A patient who slumps in a walking exoskeleton pulls forward on the shoulder straps, 250 N on each. The backrest is a plastic shell and must not carry that. This part takes the left strap's pull to the metal back frame.

Datum: middle of the hip axis, x outward, y rearward, z up.
- The frame's front face is at y = 143. It has countersunk M6 holes at x = 124, z = 295 and 345, entered from behind, and is 8 thick.
- The strap is 25 wide. It comes through the backrest at x = 81, z = 533, in a slot slanted 25 degrees, and ends in a slide behind this part.
- The backrest leaves a room from y = 133.7 rearward, whose floor leans back 33 degrees above about z = 488. It spans x = 106 to 180 below z = 385, widens inward to x = 44 above z = 447, and ends at z = 575.

Quantity: 50 a year.

The strap's slot is 187 mm above the upper screw, so 250 N bends the part there with 47 N m. A flat leg 38 wide and 8 thick, less the M6 thread, has 32 × 64 / 6 = 341 mm³: 137 MPa, which 6061-T6 bears.

It is too limber for its room, though. Held at the upper screw, with 38 × 8³ / 12 = 1,621 mm⁴, it gives 250 × 187³ / (3 × 69,000 × 1,621) = 4.9 mm at the slot, and the backrest stands only 1.3 mm off. From about a quarter of the pull on, the plastic shell carries part of it, which it must not. Steel of the same size would still give 4.9 × 69 / 210 = 1.6 mm, so the room itself must grow. The backrest's designer is asked to move its floor forward before either piece is made, so that the gap widens from 1.3 mm at the screws to 4 mm at the bend and 8 mm at the top of the head, which moves furthest. This part fits that room unchanged.

A flat blank with one bend follows the room, so laser cutting and a press brake make it without tooling. The bend is 33 degrees, like the backrest, at an inside radius of 40. Five times the thickness is gentle enough for this temper.

From the screws the leg runs up at x = 108 to 146 and drifts inward; above the bend, a head reaches across to the strap. Its slot is 36 × 6, slanted 27 degrees in the plane of the head, so that the webbing lies flat through both pieces. Left sharp by the laser, its edges would fray the strap, so they are rounded to 1.5 mm on both faces while the blank is still flat. The screws thread straight into the 8 mm plate. That leaves no nuts on the side where the backrest has only 1.3 mm to spare.

CAD program (build123d, mm):

```python
"""Left shoulder stay."""

import math
from dataclasses import dataclass, replace
from functools import cache
from build123d import *

CUT = Mode.SUBTRACT
HERE = Location()
BACK = (0, 1, 0)


def sin(degrees):
    return math.sin(math.radians(degrees))


def cos(degrees):
    return math.cos(math.radians(degrees))


def frame(origin, z, x=None):
    return Plane(origin, x_dir=x, z_dir=z).location


def on_circle(diameter, angles, z):
    return [(diameter / 2 * cos(a), diameter / 2 * sin(a), z) for a in angles]


CAP, BUTTON, SUNK = "ISO4762", "ISO7380", "ISO10642"
PITCH = {3: 0.5, 4: 0.7, 5: 0.8, 6: 1, 8: 1.25}
CLEARANCE = {3: 3.4, 4: 4.5, 5: 5.5, 6: 6.6, 8: 9}  # ISO 273 medium
HEAD = {CAP: {3: 5.5, 4: 7, 5: 8.5, 6: 10, 8: 13}, BUTTON: {3: 5.7, 4: 7.6, 5: 9.5, 6: 10.5, 8: 14}, SUNK: {d: 2.24 * d for d in PITCH}}


@dataclass(frozen=True)
class Screws:
    """A pattern of like screws. Each seat lies under a head, z pointing out; grip is what they pass before their thread bites."""
    kind: str
    d: int
    length: int
    grip: float
    seats: list
    sink: float = 0  # depth of the counterbore

    def at(self, *places):
        return replace(self, seats=[place * seat for place in places for seat in self.seats])

    def clear(self, wider=0):
        """Cuts the clearance holes, with their countersinks or counterbores."""
        r, head = (CLEARANCE[self.d] + wider) / 2, (HEAD[self.kind][self.d] + wider) / 2
        mouth = [(r, r - head), (head, 0)] if self.kind == SUNK else [(r, 0), (head + 0.25, 0)] if self.sink else [(r, 0)]
        top = [(mouth[-1][0], self.sink)] if self.sink else []
        turn([(0, -self.grip), (r, -self.grip), *mouth, *top, (0, self.sink)], CUT, self.seats)

    def tap(self, depth=None):
        """Cuts the tapped holes, 3 pitches past the tips unless a depth is given."""
        end = self.grip + depth if depth else self.length + 3.1 * PITCH[self.d]
        turn([(0, -self.grip), (self.d / 2, -self.grip), (self.d / 2, -end), (0, -end)], CUT, self.seats)


def screws(kind, d, length, grip, out, points, sink=0):
    return Screws(kind, d, length, grip, [frame(p, out) for p in points], sink)


FRAME_Y = (143, 151)
SHOULDER_SLOT = (81, 533, 42, 9, 25)
STAY_THICK = 8
STAY_X = (95, 133)
STAY_BEND_Z, STAY_RADIUS, STAY_ANGLE = 474, 40, 33
STAY_LEG = [(STAY_X[0], STAY_BEND_Z), (108, 395, 50), (108, 280, 6), (146, 280, 6), (146, 395, 50), (STAY_X[1], STAY_BEND_Z)]
STAY_HEAD = [(STAY_X[1], 0), (113, 40, 20), (57, 68, 10), (45, 43, 10), (87, 21, 20), (STAY_X[0], 0)]  # x, and up from the bend's end
STAY_SLOT = (SHOULDER_SLOT[0], 40, 36, 6, -27)
STAY_SLOT_EDGE = 1.5  # radius round the slot on both faces, which spares the strap
STAY_SCREWS = screws(SUNK, 6, 16, 8, BACK, [(124, FRAME_Y[1], z) for z in (295, 345)])


def outline(points):
    """A polygon with rounded corners."""
    area = sum(a[0] * b[1] - a[1] * b[0] for a, b in zip(points, points[1:] + points[:1]))
    face = Face(Wire.make_polygon([p[:2] for p in (points if area > 0 else points[::-1])]))
    for x, y, *radius in points:
        if radius and radius[0]:
            face = face.fillet_2d(radius[0], [face.vertices().sort_by_distance((x, y, 0))[0]])
    return face


def disc(r, x=0, y=0):
    return Face(Wire.make_circle(r, Plane((x, y, 0))))


def slot(x, y, length, width, angle=0):
    with BuildSketch() as sketch:
        with Locations((x, y)):
            SlotOverall(length, width, rotation=angle)
    return sketch.face()


def sector(inner, outer, first, last):
    """Of a ring, between two angles less than 120 degrees apart."""
    return (disc(outer) - disc(inner)) & outline([(0, 0), *(point[:2] for point in on_circle(4 * outer, (first, last), 0))])


def prism(plane, faces, start, end, mode, at):
    """Sketches the faces on a plane and extrudes them from start to end."""
    plane = Plane(at * plane.offset(start).location)
    with BuildSketch(plane) as sketch:
        add(faces)
    extrude(sketch.sketch, amount=end - start, dir=plane.z_dir, mode=mode)


def along_x(faces, x0, x1, mode=Mode.ADD, at=HERE):
    prism(Plane.YZ, faces, x0, x1, mode, at)


def along_y(faces, y0, y1, mode=Mode.ADD, at=HERE):
    prism(Plane.XZ, faces, -y1, -y0, mode, at)


def turn(profile, mode=Mode.ADD, places=(HERE,)):
    """Revolves a face, or a profile of (radius, z), about the z axis of each place."""
    if isinstance(profile, list):
        points = []
        for before, (r, z, *size), after in zip(profile[-1:] + profile, profile, profile[1:] + profile[:1]):
            corner = Vector(r, z)
            points += [corner + (Vector(*p[:2]) - corner).normalized() * size[0] for p in (before, after)] if size else [corner]
        profile = Face(Wire.make_polygon(points))
    with BuildPart(mode=Mode.PRIVATE) as round_body:
        with BuildSketch(Plane.XZ):
            add(profile)
        revolve(axis=Axis.Z)
    add([place * round_body.solid() for place in places], mode=mode)


def stay_head():
    return outline(STAY_HEAD) - slot(*STAY_SLOT)


@cache
def make_left_shoulder_stay():
    bend, outside = Pos(0, FRAME_Y[0] + STAY_RADIUS, STAY_BEND_Z), STAY_RADIUS + STAY_THICK
    with BuildPart() as stay:
        along_y(outline(STAY_LEG), FRAME_Y[0] - STAY_THICK, FRAME_Y[0])
        along_x(sector(STAY_RADIUS, outside, 180 - STAY_ANGLE, 180), *STAY_X, at=bend)
        along_y(stay_head(), -outside, -STAY_RADIUS, at=bend * Rot(-STAY_ANGLE, 0, 0))
        fillet([edge for face in stay.faces() for wire in face.inner_wires() for edge in wire.edges()], STAY_SLOT_EDGE)  # the slot is the only hole so far
        STAY_SCREWS.tap(STAY_THICK)
    return stay.part


def end(bench, on, by, at, out, row, **more):
    return {"on": on, "by": by, "at": bench.point(at), "out": bench.way(out), "row": bench.way(row), **more}


result = make_left_shoulder_stay()
```
